Each of the robot's four swinging track arms is turned by a shaft at its root. I need the piece that passes the torque from the shaft's steel boss to the arm's aluminium side plate.

Take the shaft's axis and the side plate's outer face as datum. The boss comes through a 53 mm hole in that plate. Its 52 mm collar ends at the datum face, and a 47 mm spigot goes on outward. Seven M8 threads lie in the side plate on a 100 mm circle, the first toward the arm's tip. A 64 mm cap will cover the boss from outside.

A clutch limits the torque to 450 N m, in either direction. Mud, rain and knocks against door frames are normal. Yearly need: 120.

450 N m has to go from a small steel boss into softer aluminium, so I spread it over the seven screws on the wide circle: 450 / 0.05 / 7 = 1.3 kN each. Against an 8 mm plate that is 20 MPa of bearing pressure, even if friction fails.

The plate is S355, because the boss is steel and can then be welded in. It is a flat laser-cut piece, powder coated after welding. The 47.2 mm hole centres the spigot.

A 60 mm radius round the axis leaves 5.5 mm of metal outside the 9 mm screw holes. The outline runs on toward the tip into a 30 mm radius, with two slots of 15 x 32 mm.

The model, in build123d:

```python
"""Hub plate. Its face on the arm's side plate is at z = 0, and the arm's tip lies toward +y."""

import math
from build123d import *

clearance = {3: 3.4, 4: 4.5, 5: 5.5, 6: 6.6, 8: 9, 10: 11, 16: 17.5}
counterbore_d = {3: 6.5, 4: 8, 5: 9.5, 6: 11, 8: 14.5, 10: 17.5}
hub_plate_t = 8
hub_plate_circle, hub_plate_screws = 100, 7
TOP = (Align.CENTER, Align.CENTER, Align.MAX)


def polar(r, angle):
    return (r * math.cos(math.radians(angle)), r * math.sin(math.radians(angle)))


def bolt_circle(d, count, start=0):
    return [polar(d / 2, start + 360 * k / count) for k in range(count)]


def above(z):
    """The plane at height z, for work that comes from above."""
    return Plane.XY.offset(z)


def drill(plane, spots, d, depth):
    with Locations(plane), Locations(*spots):
        Cylinder(d / 2, depth, align=TOP, mode=Mode.SUBTRACT)


def screw_holes(plane, spots, size, depth, sunk=0, bore=None):
    """Clearance holes, counterbored if the heads are sunk."""
    drill(plane, spots, clearance[size], depth)
    if sunk:
        drill(plane, spots, bore or counterbore_d[size], sunk)


def wraps(wheels):
    """For a belt counter-clockwise round wheels (x, y, r): the angles at which it meets and leaves each."""
    leave = [math.degrees(math.atan2(y1 - y0, x1 - x0) - math.acos((r0 - r1) / math.hypot(x1 - x0, y1 - y0)))
             for (x0, y0, r0), (x1, y1, r1) in zip(wheels, wheels[1:] + wheels[:1])]
    return [(a, a + (b - a) % 360) for a, b in zip(leave[-1:] + leave, leave)]


def belt_line(wheels, grow=0):
    edges, arcs = [], [[Vector(x, y) + Vector(polar(r + grow, t)) for t in (a, (a + b) / 2, b)] for (x, y, r), (a, b) in zip(wheels, wraps(wheels))]
    for arc, following in zip(arcs, arcs[1:] + arcs[:1]):
        edges += [Edge.make_three_point_arc(*arc), Edge.make_line(arc[2], following[0])]
    return edges


def hull_of(circles, plane=Plane.XY):
    """The outline of a string drawn round circles (x, y, r)."""
    return plane * Face(Wire(belt_line(circles)))


hub_screws = bolt_circle(hub_plate_circle, hub_plate_screws, 90)
hub_boss_spigot = 47

with BuildPart() as plate:
    extrude(hull_of([(0, 0, 60), (0, 84, 30)]), hub_plate_t, dir=(0, 0, 1))
    drill(above(hub_plate_t), [(0, 0)], hub_boss_spigot + 0.2, hub_plate_t)
    screw_holes(above(hub_plate_t), hub_screws, 8, hub_plate_t)
    with BuildSketch(), Locations((-13, 86), (13, 86)):
        SlotOverall(32, 15, rotation=90)
    extrude(amount=hub_plate_t, mode=Mode.SUBTRACT)

result = plate.part
```
